Grease fills the gear room in a robot's wrist. This ring closes its front and holds the bearing of the tool flange.

Along the axis, in mm from the wrist centre:
- Wrist body: 92 across, face at 116, bore 76, eight M3 threads on an 84 circle.
- Bearing: outer ring 76, front face at 111, slides in the body's bore and must be held without play. The inner ring, up to 65 across, turns and must stay free.
- Oil seal: 65 x 76 x 7, running on the flange's 65 shaft.
- Tool flange: 78 across, its back at 130.
- An O-ring, 73 x 1.5, is in stock for the joint with the body.
- Tilting moment on the bearing: 16 N m.
- A gauge with two pins of 4 marks the zero of the roll, from the side. One pin enters the tool flange at 135, the other this ring, in line with the first and midway between two of the body's threads.

The maker needs 1,500 a year.

The cap must press on the bearing, not on the body. Its spigot reaches the outer ring at 111 while the flange still stands 0.2 mm off the body's face, so the eight screws clamp the ring. The bore is 70, well clear of the turning inner ring.

That gap would let grease out, so the O-ring sits in a groove on the spigot. With a root of 73.7 it is squeezed by about a third of a millimetre. The oil seal presses into a 76 recess, 7 mm deep, flush with the front.

The 84 circle runs midway between seal recess and rim, with 2.3 mm of metal on each side of the holes. The tilting moment adds at most 4 x 16,000 / (8 x 84) = 95 N to a screw, which M3 takes easily.

All this is round, so the cap is turned from 6061 tube, drilled and reamed in a jig and anodised. The front ends at 126, 4 mm short of the tool flange.

The model, in OpenSCAD:

```openscad
// J6 bearing cap.

$fn = 96;
eps = 0.01;

CLEARANCE = 3.4;  // M3
SMALL_ZERO_PIN = 4;

WRIST_D = 92;
WRIST_FRONT = 116;
J6_BEARING_END = WRIST_FRONT - 5;  // behind the cap's spigot
J6_CAP_SCREWS = 8;
J6_CAP_SCREWS_PCD = 84;
J6_CAP_SCREWS_GRIP = 10;

NIP = 0.2;
J6_SEAL = [65, 76, 7];
CAP_SPIGOT = 75.97;
CAP_GROOVE = [73.7, J6_BEARING_END + 1.5, 2];  // root diameter, start, width
CAP_PROFILE = [
    [70, J6_BEARING_END],
    [CAP_SPIGOT, J6_BEARING_END],
    each grooved(CAP_SPIGOT, CAP_GROOVE[0], CAP_GROOVE[1], CAP_GROOVE[2]),
    [CAP_SPIGOT, WRIST_FRONT + NIP],
    [WRIST_D, WRIST_FRONT + NIP],
    [WRIST_D, WRIST_FRONT + 9],
    [WRIST_D - 2, WRIST_FRONT + 10],
    [J6_SEAL[1], WRIST_FRONT + 10],
    [J6_SEAL[1], WRIST_FRONT + 3],
    [70, WRIST_FRONT + 3]
];

// The corners of a groove in a half section.
function grooved(d, root, start, wide) =
    [[d, start], [root, start], [root, start + wide], [d, start + wide]];

// Revolves a half section of [diameter, height] corners.
module turned(profile) {
    rotate_extrude()
        polygon([for (p = profile) [p[0] / 2, p[1]]]);
}

// A reamed hole down from z = 0, with a conical bottom.
module ream(d, depth) {
    turned([[0, eps], [d, eps], [d, -depth], [0, -depth - 0.3 * d]]);
}

module screw_holes() {
    for (k = [0 : J6_CAP_SCREWS - 1])
        rotate([0, 0, 22.5 + k * 360 / J6_CAP_SCREWS])
            translate([J6_CAP_SCREWS_PCD / 2, 0, WRIST_FRONT + 10 - J6_CAP_SCREWS_GRIP])
                cylinder(d = CLEARANCE, h = J6_CAP_SCREWS_GRIP + eps);
}

difference() {
    turned(CAP_PROFILE, $fn = 192);

    screw_holes();

    // a gauge with two pins bridges this hole and the flange's
    translate([0, WRIST_D / 2, WRIST_FRONT + 5])
        rotate([-90, 0, 0])
            ream(SMALL_ZERO_PIN, 5);
}
```
